Behind the steel cover at each end of a gripper's jaw channel, something must wipe fine grit off the sliding jaw. All positions are centred on the jaw.
- Jaw: 37.9 x 31.92 mm with 0.8 mm corner chamfers, ground and plated, moving 12.5 mm each way at 100 mm/s.
- Seat: a rebate 42 x 36 mm with 2.5 mm radii at its two lower corners, 1.6 mm deep, closed by the flat cover. Its top 2 mm are cut into the top plate: about 44 mm wide at the mouth, with 2.5 mm radii at the back seen from above and a 0.5 mm radius where back and sides meet the roof.
- The cover's window leaves a gap of about 0.25 mm round the jaw.
- The jaw carries grease, which should stay on it.
- Drag must be small beside the jaw's 500 N.
- It is changed by hand with the finger and cover off.
- Abrasive dust and coolant mist; two per gripper, 800 a year.

Felt holds grease, catches fine dust and needs little pressure to follow the jaw. A closed frame, laser cut from 2 mm sheet, wipes all four sides without a joint, and it slides on over the end of the jaw.

The outside matches the 42 x 36 mm rebate and its 2.5 mm lower corners. At the upper corners a small space stays beside the felt, behind the cover, and the seat's rounded back presses the felt by up to 0.3 mm more. The 0.5 mm radius under the roof presses the felt's top rear edge by up to 0.5 mm. Felt takes both. The window is 37.2 x 31.2 mm, with chamfered corners like the jaw's. The jaw therefore pushes each band back by about 0.35 mm, or 15 % of its 2.4 mm width. This keeps contact as the felt wears.

In thickness the cover squeezes it from 2 to 1.6 mm, or 20 %. That grips the frame, so the moving jaw does not drag it out of its seat. Drag on the jaw is to be tested.

The model, in CadQuery:

```python
"""Wiper."""

import cadquery as cq

CHANNEL_W, CHANNEL_H = 38, 32
JAW_EDGE = 0.8
WIPER_T, WIPER_BAND, WIPER_R, WIPER_GRIP = 2, 2, 2.5, 0.4  # the jaw squeezes the felt by 15 %
REBATE_W, REBATE_H = CHANNEL_W + 2 * WIPER_BAND, CHANNEL_H + 2 * WIPER_BAND


def octagon(w, h, corner):
    """A rectangle with chamfered corners, anticlockwise."""
    x, y = w / 2, h / 2
    return [(-x + corner, -y), (x - corner, -y), (x, -y + corner), (x, y - corner),
            (x - corner, y), (-x + corner, y), (-x, y - corner), (-x, -y + corner)]


opening = (
    cq.Workplane("XY")
    .polyline(octagon(CHANNEL_W - 2 * WIPER_GRIP, CHANNEL_H - 2 * WIPER_GRIP, JAW_EDGE))
    .close()
    .extrude(WIPER_T)
)

wiper = (
    cq.Workplane("XY")
    .rect(REBATE_W, REBATE_H)
    .extrude(WIPER_T)
    .edges("|Z")
    .fillet(WIPER_R)
    .cut(opening)
)

result = wiper
```
